Design the load-bearing shell of a long hinged lid on an equipment pod, left side, 500 a year. It has to keep rain out; a separate 3 mm plate is screwed on top and may carry a 20 kg pack.

Take the lid's centre and the top edge of the pod's walls as zero. The walls' outer faces are 130 mm to either side. The lid may reach 468 mm forward and 461 mm back. A foam frame, 235 × 910 mm and 4 mm thick, lies on a ledge 9.1 mm up and needs 1.1 mm of squeeze, about 80 N in all.

Four hinges, 50 mm long, are welded to the outboard side at 121 and 363 mm fore and aft; their leaves reach from 5 to 13.5 mm up. Two M22 latches sit 84 mm inboard, 310 mm fore and aft. The top plate's M6 screws are 99 mm either side, at the middle and 423 mm fore and aft.

The seal sets the height: 9.1 + 4 − 1.1 puts the pan's underside 12 mm above the walls. With 1.5 mm sheet its top is at 13.5 mm, level with the hinge leaves.

5052 aluminium is light to lift, folds well and can be welded to the hinges. The blank is laser cut, then both long sides and the front are folded down 12.5 mm. These rims shed rain outside the foam, stiffen the sheet and stop 1 mm above the walls. The outboard rim is also the hinges' welding face. The rear edge stays flat. Folded, the pan is 260 mm wide and 929 mm long.

Six 9 mm holes take rivet nuts for the top plate, because 1.5 mm sheet holds no useful thread. Two 22.5 mm holes take the latches. The 3 mm plate spreads the pack's weight, but it rests on the pan, which passes all of it down to the pod. At worst the two middle rivet nuts take 98 N each, 30 mm from the rims: 2940 Nmm on some 70 mm of 1.5 mm sheet, or 112 MPa. 5052-H32 yields at about 160 MPa, so the pan itself can stay thin.

CAD program (CadQuery, mm):

```python
"""Left lid pan. The lid's centre lies at x = 0, y = -322 and the walls' top edge at z = 183; +x is outboard, -y is forward."""

import math

import cadquery as cq

SHEET = 1.5
DECK = 3
CLEAR = {5: 5.5, 6: 7, 8: 9, 10: 11, 12: 13, 20: 20.5, 22: 22.5, 40: 40.5}
NUT_HOLE = 9
NUT_HEAD = 0.5
POD_HALF = 130
POD_TOP = 200
LID_FRONT = -790
SEAMS = (140, 420)
SEAM_GAP = 1
WALL_TOP = 183
PAN_TOP = POD_TOP - DECK - NUT_HEAD
LID_BOLT_X = 99
FRONT_BOLTS = (-745, -322, 101)
LOCK_X = -84
LOCK_Y = (FRONT_BOLTS[1] - 310, FRONT_BOLTS[1] + 310)


def flange(plane, height, t):
    """The section of a square flange: it leaves a sheet's outer face at the plane's origin, going along its x, and rises along its y to height."""
    s = math.sqrt(0.5)
    return (
        cq.Workplane(plane)
        .threePointArc((2 * t * s, 2 * t * (1 - s)), (2 * t, 2 * t))
        .lineTo(2 * t, height)
        .lineTo(t, height)
        .lineTo(t, 2 * t)
        .threePointArc((t * s, t * (2 - s)), (0, t))
        .close()
    )


def lid_spots(row):
    return [(k * LID_BOLT_X, y) for y in row for k in (-1, 1)]


drop, half = PAN_TOP - WALL_TOP - SEAM_GAP, POD_HALF - 2 * SHEET
front, rear = LID_FRONT + 2 * SHEET, SEAMS[0] - SEAM_GAP
top = cq.Workplane("XY", origin=(0, 0, PAN_TOP))

sheet = cq.Workplane("XY", origin=(-half, front, PAN_TOP - SHEET)).box(
    2 * half, rear - front, SHEET, centered=False
)
side_flange = flange(
    cq.Plane((half, rear, PAN_TOP), (1, 0, 0), (0, 1, 0)), drop, SHEET
).extrude(-(rear - front - SHEET))
front_flange = flange(
    cq.Plane((SHEET - half, front, PAN_TOP), (0, -1, 0), (1, 0, 0)), drop, SHEET
).extrude(2 * (half - SHEET))

result = (
    sheet.union(side_flange)
    .union(side_flange.mirror("YZ"))
    .union(front_flange)
    .copyWorkplane(top)
    .pushPoints(lid_spots(FRONT_BOLTS))
    .hole(NUT_HOLE, SHEET)
    .copyWorkplane(top)
    .pushPoints([(LOCK_X, y) for y in LOCK_Y])
    .hole(CLEAR[22], SHEET)
)
```
